Hold a radio receiver down on a robot's deck. The receiver is a plastic box 80 mm long (x), 150 mm wide (y) and 50 mm high, weighs 700 g and has no mounting holes.

With the origin at the middle of its footprint, the deck offers M4 threads at y = ±88 on x = 0. On the box's top, a terminal strip begins at x = −21 and a row of plugs at x = +21. Both must stay reachable. The top edges are rounded to 3 mm.

Allow for knocks of 5 g in any direction, about 35 N. The receiver has to come out with one hand tool. One is needed.

One strip over the top does the job: 2 mm 5052 sheet, laser-cut and bent four times into a hat. 5052 takes the 2 mm inside radius without cracking, and that radius clears the box's 3 mm edges.

The strap is 41 mm wide, because the space between terminals and plugs is 42 mm. With 0.5 mm free on each side, its edges also stop the box from sliding along x. The legs stand 0.5 mm off the box's sides and stop it along y. The crown sits 50 mm above the deck, right on the lid. Legs that just reach the deck leave no squeeze: a strap bent 0.3 mm too tall lets the box rattle by as much. So the legs are 0.5 mm shorter. The feet start 0.5 mm off the deck, and the screws pull the crown onto the lid. A strap 0.3 mm too tall still has 0.2 mm to pull.

The screws are tightened until the box can't be shifted by hand, and a removable thread locker keeps them there. The feet needn't lie flat: they are short and stiff, and forcing them down would press hard on the plastic box.

Each foot has a 4.5 mm hole at y = ±88 for an M4 screw. Two screws share 35 N, so sheet thickness is set by stiffness in handling and not by load.

The part in CadQuery (millimetres):

```python
"""Receiver strap. A hat that stands on its crown; its feet clamp the receiver down.
It is drawn upside down: the origin is the middle of the crown's top face, z runs down to the deck, and x and y here are the brief's y and x."""

import cadquery as cq

SIDES = (-1, 1)
CLEAR = {3: 3.4, 4: 4.5, 5: 5.5, 6: 6.6, 8: 9.0}
SHEET, BEND_R = 2, 2
RECEIVER_SIZE = (80, 150, 50)
STRAP_FOOT = 13
STRAP_W = 41
STRAP_GAP = 0.5  # the feet start this far off the deck, so that their screws pull the crown onto the lid

outer_r = BEND_R + SHEET
crown = RECEIVER_SIZE[1] / 2 + SHEET + 0.5  # outside of the leg
inside = crown - SHEET
knee = RECEIVER_SIZE[2] + SHEET - STRAP_GAP  # underside of the foot
hole = inside + STRAP_FOOT - 0.5
end = hole + 9

# half of the hat's section, bends included
half = (
    cq.Workplane("XZ")
    .moveTo(0, 0)
    .lineTo(crown - outer_r, 0)
    .tangentArcPoint((crown, outer_r), relative=False)
    .lineTo(crown, knee - outer_r)
    .tangentArcPoint((crown + BEND_R, knee - SHEET), relative=False)
    .lineTo(end, knee - SHEET)
    .lineTo(end, knee)
    .lineTo(inside + outer_r, knee)
    .tangentArcPoint((inside, knee - outer_r), relative=False)
    .lineTo(inside, outer_r)
    .tangentArcPoint((inside - BEND_R, SHEET), relative=False)
    .lineTo(0, SHEET)
    .close()
    .extrude(STRAP_W / 2, both=True)
)

strap = half.mirror("YZ", union=True).edges("|Z and (<X or >X)").fillet(3)

screws = (
    cq.Workplane("XY")
    .pushPoints([(s * hole, 0) for s in SIDES])
    .circle(CLEAR[4] / 2)
    .extrude(knee + 1)
)

result = strap.cut(screws)
```
